The blade motor of a robotic mower rides up and down by 40 mm and must stay dry. Design its carrier. Datum: blade axis, z up from the cutting edge.

- Motor: 52 mm across, 64 long, face down, pilot 20 by 2 mm, four M4 threads on a 38 mm circle, 12 mm shaft with a 12 × 22 × 7 seal.
- Guide tube: bore 61.5 mm at its foot (z 84 at the lowest setting), opening upward by 0.6° a side. Slots at 90°, 210° and 330° are 8, 5 and 5 mm wide.
- Three ramps at radius 35 to 38 lift the carrier through these slots, from below, at z 107.
- A rubber cuff of 59.2 mm bore grips at z 31 to 39.
- The blade guard hangs below, its upper face at z 23. It has a 27.6 mm centre hole and screw holes at radius 25.5, at 90°, 200° and 340°, for 3.5 × 13 mm thread-forming screws through its 3.5 mm wall.

The unit weighs 12 N; motor torque peaks at 0.26 N m. 40,000 a year.

One piece has to be a slide, a motor mount and part of the water barrier. PA6-GF30 is tough and slides well enough for a hand-set height, and moulding gives all the features at once.

The wall is 2.6 mm thick and leaves 1.4 mm round the motor at the floor. Outside it is 60 mm across at the foot and opens by 0.6° a side, like the tube. At the lowest setting they run 0.2 mm apart all along. Raised by 40 mm, the gap is 0.6 mm, which I accept.

Three lugs at the rim, 4.4 mm wide, reach out to radius 39 and so cover the ramps. They are rounded below. The one at 90° has a root 7.4 mm wide that only the 8 mm slot admits, so the cup goes in one way.

The floor lies at z 32. Under it a boss holds the seal, with a 20° lead-in, and centres the guard. The three guard bosses are blind, so those screws can't leak. The four motor holes go through and need sealing screws.

The model, in CadQuery:

```python
"""Motor cup. The motor is screwed to its floor. The guard is centred by the seal's boss, and screwed to blind bosses."""

import math
import cadquery as cq

SLIGHT = 0.6  # draft on this cup's wall, key, guard bosses and pilot holes
PILOT = {2.9: 2.3, 3.5: 2.8, 3.9: 3.2}
BOSS = {2.9: 6.2, 3.5: 7.2, 3.9: 8.2}
GUIDE_TUBE = dict(foot=104, top=176, bore=30.75, outside=34.3)  # heights from the ground, which is z -20 at the lowest setting; radii
MOTOR_PILOT_D = 20
LIP_SEAL = (12, 22, 7)  # ISO 6194 shaft seal, as it sits: shaft, bore, width
SEAL_SUNK = 1.4
BORE_LEAD = (1, 20)
SEALED_HOLE = 4.2
GUARD_TOP_Z = 23
GUARD_SCREW_R, GUARD_SCREW_AT = 25.5, (90, 200, 340)  # unevenly spaced, so that the guard fits one way only
CUP_Z, CUP_R, CUP_H, CUP_WALL, CUP_DRAFT = 32, 30, 82, 2.6, SLIGHT
CUP_LUG_W, CUP_LUG_H, CUP_LUG_R, CUP_KEY_W = 4.4, 7, 39, 7.4  # the lug at 90° has a wider root, so that the cup fits one way only
BLADE_MOTOR_PCD = 38
RAMPS = 3


def tan(degrees):
    return math.tan(math.radians(degrees))


def polar(r, degrees):
    return r * math.cos(math.radians(degrees)), r * math.sin(math.radians(degrees))


def peg(d, height, draft):
    """A boss or hole of diameter d at its start."""
    return cq.Solid.makeCone(d / 2, d / 2 - height * tan(draft), height)


def pilot(size, depth):
    """The hole for a thread-forming screw, with its lead-in."""
    return peg(PILOT[size] + 0.05, depth, SLIGHT).fuse(peg(PILOT[size] + 1, 0.7, 45))


def blade_motor_screws():
    return [polar(BLADE_MOTOR_PCD / 2, a) for a in range(45, 360, 90)]


def guard_screws():
    return [polar(GUARD_SCREW_R, a) for a in GUARD_SCREW_AT]


floor, top, lean = CUP_Z + CUP_WALL, CUP_Z + CUP_H, CUP_H * tan(CUP_DRAFT)
bore, mouth, spigot, (lead_in, angle) = LIP_SEAL[1] / 2, GUARD_TOP_Z - 2, MOTOR_PILOT_D / 2 + 0.1, BORE_LEAD
entry, wider = CUP_Z - LIP_SEAL[2] - SEAL_SUNK, bore + lead_in * tan(angle)

cup = (
    cq.Workplane("XZ")
    .polyline([
        (spigot, floor), (spigot, CUP_Z), (bore, CUP_Z), (bore, entry + lead_in), (wider, entry), (wider + 0.1, mouth), (bore + 2.2, mouth),
        (bore + 2.55, mouth + 0.6), (bore + 2.7, CUP_Z),
        (CUP_R - 0.8, CUP_Z), (CUP_R, CUP_Z + 0.8), (CUP_R + lean, top), (CUP_R + lean - CUP_WALL, top), (CUP_R - CUP_WALL, floor),
    ])
    .close()
    .revolve(360, (0, 0, 0), (0, 1, 0))
)

# guard bosses and their pilot holes
guard_points = cq.Workplane("XY", origin=(0, 0, GUARD_TOP_Z)).pushPoints(guard_screws())
boss = peg(BOSS[3.5] - 0.1, CUP_Z + 0.5 - GUARD_TOP_Z, -SLIGHT)
screw_hole = pilot(3.5, 10.1)
cup = cup.union(guard_points.eachpoint(lambda loc: boss.moved(loc), True))
cup = cup.cut(guard_points.eachpoint(lambda loc: screw_hole.moved(loc), True))

# key
key_h = CUP_LUG_H - 2
narrower = 2 * key_h * tan(SLIGHT)
key = (
    cq.Workplane("XY", origin=(0, GUIDE_TUBE["outside"] - 3, top))
    .rect(CUP_KEY_W, 4)
    .workplane(offset=-key_h)
    .rect(CUP_KEY_W - narrower, 4 - narrower)
    .loft(ruled=True)
)
cup = cup.union(key)

# lugs
half = CUP_LUG_W / 2
lug = (
    cq.Workplane("YZ", origin=(CUP_R - 1, 0, 0))
    .polyline([(half - 0.05, top - CUP_LUG_H), (half + 0.05, top), (-half - 0.05, top), (0.05 - half, top - CUP_LUG_H)])
    .close()
    .extrude(CUP_LUG_R - CUP_R + 1)
    .edges("|X")
    .edges("<Z")
    .fillet(half - 0.1)
)
for k in range(RAMPS):
    cup = cup.union(lug.rotate((0, 0, 0), (0, 0, 1), 90 + 360 * k / RAMPS))

# motor screw holes
cup = cup.cut(
    cq.Workplane("XY", origin=(0, 0, CUP_Z))
    .pushPoints(blade_motor_screws())
    .circle(SEALED_HOLE / 2)
    .extrude(CUP_WALL)
)

result = cup
```
